The most heavily loaded pinion in our servo drives the output gear. It turns on a fixed, hardened 2 mm pin, greased, at up to 256 rpm. Heights are along that pin, from the top of the gear that turns below it and carries its weight.

Output gear: 33 teeth, module 0.5, 20°, shift -0.1, axis 10.85 mm away, teeth from 0 to 5. The reduction is 3.3:1, and backlash of about 0.04 mm should come off this pinion.

Its driving wheel is a bronze disc, 2.3 mm thick with a 4 mm bore, lying from 5.4 to 7.7. It must turn with the pinion. A fixed brass thrust face lies at 8.0; leave 0.2 mm of end play.

At stall the wheel delivers 0.78 N·m. The pinion is lowered into the output gear's teeth blind. We make 200,000 servos a year, with one in each.

Ten teeth of module 0.5 give the ratio. At stall they carry 0.78 N·m / 2.5 mm = 312 N, and each tooth works 3.3 times as often as the output gear's. So I take 16MnCr5 steel, case hardened.

A shift of +0.3 thickens the roots, reduces undercut and suits the centres. The teeth are 5.4 mm long, from the gear below up to the wheel, and cover the output gear's whole face.

Above them a knurled spigot, 4.04 mm across, is pressed into the wheel's 4 mm bore. The tooth roots measure 4.05 mm, so the hob runs out over the spigot and the wheel stops on the tooth ends. The spigot is 2.4 mm long: it stands out 0.1 mm, takes the end thrust and leaves the 0.2 mm of play.

The bore is reamed to 2.02 mm before hardening, with about 1 mm of steel left under the roots. Chamfers of 0.25 mm on the free tooth ends help it find the mesh.

The part in CadQuery (millimetres):

```python
"""Third pinion, drawn upside down: z = 0 is at height 5.4, where the teeth meet the wheel, and +z points down the pin to the free tooth ends."""

import math
import cadquery as cq


class Teeth:
    def __init__(self, count, module, shift, backlash):
        self.count, self.module, self.shift, self.backlash = count, module, shift, backlash


THIRD_PINION = Teeth(10, 0.5, 0.3, 0.04)
PRESSURE_ANGLE, ROOT_FILLET = 20, 0.25  # the fillet that the hob leaves, in modules
PIN_D = 2  # the pin on which it turns
CENTRE_PIN_Z = 23.4
PIN_BORE_D = PIN_D + 0.02
BORE_LEAD = 0.2
BUSH_H = 2.2
PRESS = 0.04  # of each pinion's knurled spigot in its wheel
EDGE, TOOTH_LEAD = 0.1, 0.25  # edge break on turned pieces, and the chamfer on teeth that slide into mesh
GEAR_GAP = 0.4
THRUST = 0.1  # each spigot stands this far out of its wheel, and takes the end thrust
FIRST_FACE, SECOND_FACE, THIRD_FACE, OUTPUT_FACE = 1, 1.5, 2.3, 5
THIRD_BORE = 4
FIRST_Z = CENTRE_PIN_Z + BUSH_H + THRUST
SECOND_Z = FIRST_Z + FIRST_FACE + GEAR_GAP
OUTPUT_Z = SECOND_Z + SECOND_FACE + GEAR_GAP
THIRD_Z = OUTPUT_Z + OUTPUT_FACE + GEAR_GAP
THIRD_PINION_FACE = THIRD_Z - OUTPUT_Z


def polar(r, angle):
    return r * math.cos(angle), r * math.sin(angle)


def tip_d(teeth):
    return teeth.module * (teeth.count + 2 + 2 * teeth.shift)


def root_d(teeth):
    return teeth.module * (teeth.count - 2.5 + 2 * teeth.shift)


def tooth_gaps(teeth, face):
    """The gaps of an involute gear that has a tooth on +x."""
    pressure = math.radians(PRESSURE_ANGLE)
    pitch_r = teeth.module * teeth.count / 2
    base_r, root_r, out_r = pitch_r * math.cos(pressure), root_d(teeth) / 2, tip_d(teeth) / 2 + teeth.module / 10
    width = teeth.module * (math.pi / 2 - 2 * teeth.shift * math.tan(pressure)) + teeth.backlash
    middle = math.pi / teeth.count

    def angle(r, side, less=0):
        roll = math.acos(min(base_r / r, 1))
        half = width / (2 * pitch_r) + math.tan(roll) - roll - math.tan(pressure) + pressure
        return middle + side * (half - less / r)

    def flank(r, side):
        return polar(r, angle(r, side))

    blend = ROOT_FILLET * teeth.module
    foot_r = root_r + blend
    start_r, toes = max(foot_r, base_r), {side: angle(foot_r, side, 1.2 * blend) for side in (-1, 1)}
    outline = cq.Sketch()
    for side, toe in toes.items():
        outline.arc(flank(start_r, side), flank((start_r + out_r) / 2, side), flank(out_r, side))
        if start_r > foot_r:
            outline.segment(flank(foot_r, side), flank(start_r, side))
        outline.edge(cq.Edge.makeTangentArc(
            cq.Vector(*polar(root_r, toe)),
            cq.Vector(*polar(side, toe + math.pi / 2)),
            cq.Vector(*flank(foot_r, side)),
        ))
    outline.arc(flank(out_r, 1), polar(out_r, middle), flank(out_r, -1))
    outline.arc(polar(root_r, toes[1]), polar(root_r, middle), polar(root_r, toes[-1]))
    outline.assemble()

    gap = cq.Workplane("XY").placeSketch(outline).extrude(face).val()
    return cq.Workplane("XY").polarArray(0, 0, 360, teeth.count).eachpoint(lambda loc: gap.moved(loc))


def turned(*points):
    """A turned piece, from the corners (diameter, z) of half its section."""
    return (
        cq.Workplane("XZ")
        .polyline([(d / 2, z) for d, z in points])
        .close()
        .revolve(360, (0, 0, 0), (0, 1, 0))
    )


teeth = THIRD_PINION
face = THIRD_PINION_FACE
wheel_bore = THIRD_BORE
wheel_width = THIRD_FACE
bore_d = PIN_BORE_D

spigot_d, end, outer_d = wheel_bore + PRESS, -wheel_width - THRUST, tip_d(teeth)
gear = turned(
    (bore_d, end + EDGE), (bore_d + 2 * EDGE, end), (spigot_d - 2 * EDGE, end), (spigot_d, end + EDGE), (spigot_d, 0),
    (outer_d, 0), (outer_d, face - TOOTH_LEAD), (outer_d - 2 * TOOTH_LEAD, face),
    (bore_d + 2 * BORE_LEAD, face), (bore_d, face - BORE_LEAD),
).cut(tooth_gaps(teeth, face))

result = gear
```
